- One of a pair that braces a ring-shaped tail against side force on a vehicle towed under water.
- Runs from a lug on the vehicle's spine to an eye on the tail. From the lower pin, the upper one lies 351 mm outward, 435 mm aft and 241 mm up.
- Both lugs are 12.7 mm thick with holes for 12 mm pins. Catalogue fork ends join the stay to the pins; with these, it stops 2.5 thread diameters short of the pin.
- Side force on the tail: 2.4 kN at 12 knots, either way, shared by the two stays.
- Its length must be adjustable at assembly.
- Sea water; six a year.

Pinned at both ends, the stay only pulls or pushes, so a straight round rod is the simplest shape. The pins lie √(351² + 435² + 241²) = 609 mm apart. Each stay takes 1.2 kN sideways, which is 1.2 × 609/351 = 2.1 kN along the rod.

Pushing is the worse case, since a slim rod buckles. In stainless steel, 12 mm buckles at π² × 193,000 × 1,018/609² = 5.2 kN, about two and a half times the load. A 10 mm rod would buckle at 2.5 kN, which leaves too little for a gust of sideslip.

A plain 12 mm rod could be shaken by its own vortices until it cracks. At 12 knots, or 6.2 m/s, the water crosses it at 6.2 × 426/609 = 4.3 m/s, and it sheds at 0.2 × 4.3/0.012 = 72 Hz. Its first mode, with 1.02 kg/m of steel and water moving, is π/2 × √(196/1.02)/0.609² = 59 Hz, so the two meet near 10 knots. So the stay is 20 mm thick between its threaded ends. It then sheds at 0.2 × 4.3/0.020 = 43 Hz, while its first mode, with 2.84 kg/m moving, is π/2 × √(1,516/2.84)/0.609² = 98 Hz. The thin ends take about 5 Hz off that, which still leaves more than twice the shedding. A cord wound round a 12 mm rod would be lighter, but the water meets the stay at 44 degrees, and on one side it would run almost along the cord and not be tripped.

With M12 fork ends the rod stops 30 mm short of each pin, so it is sawn to 549 mm, from 20 mm bar. Its ends are turned down to 12 mm over 40 mm and threaded, and the forks are turned on them to set the length. Those 40 mm hold 18 mm in the fork, 11 mm of jam nut, 6 mm for shortening the stay and 5 mm where the thread runs out. Stainless 316 needs no paint that the jam nuts would break.

CAD program (OpenSCAD, mm):

```openscad
/*
Side stay. Pinned at both ends, so that it only pulls or pushes.

The rod stands along +Z with its lower end at the origin, 30 mm from the lower pin.
The pins' places count outward from the vehicle's middle, aft from its nose and up from its underside.
*/

$fn = 96;

THIN = 4.76;
TAIL_MID = [470, 511];
TAIL_TOP = [281, 803];
STAY_D = 12;  // takes 2.1 kN along it at 12 knots and 5 degrees of sideslip, 40% of what buckles a plain rod of this size
STAY_TOP_Y = 2935;
STAY_TOP_AT = 70;
STAY_BODY_D = 20;  // between the threaded ends; its first mode in water is over twice what it sheds at 12 knots
STAY_END_L = 40;
STAY_PIN = [60, 2500, 316];
STAY_EYE_UP = 22;

// A point so far along a tail panel from its corner, out from its middle plane.
function panel_point(corner, toward, along, y = 0, out = THIN / 2) =
    let (
        way = (toward - corner) / norm(toward - corner),
        normal = [way[1], -way[0]],
        point = corner + way * along + normal * out
    )
    [point[0], y, point[1]];

STAY_TOP = panel_point(TAIL_MID, TAIL_TOP, STAY_TOP_AT, STAY_TOP_Y, -THIN / 2 - STAY_EYE_UP);  // the port stay's upper pin
FORK_SHORT = 2.5;
STAY_L = norm(STAY_TOP - STAY_PIN) - 2 * FORK_SHORT * STAY_D;

module rod(diameter, length) {
    union() {
        cylinder(d = diameter, h = length);
        translate([0, 0, STAY_END_L])
            cylinder(d = STAY_BODY_D, h = length - 2 * STAY_END_L);
    }
}

rod(STAY_D, STAY_L);
```
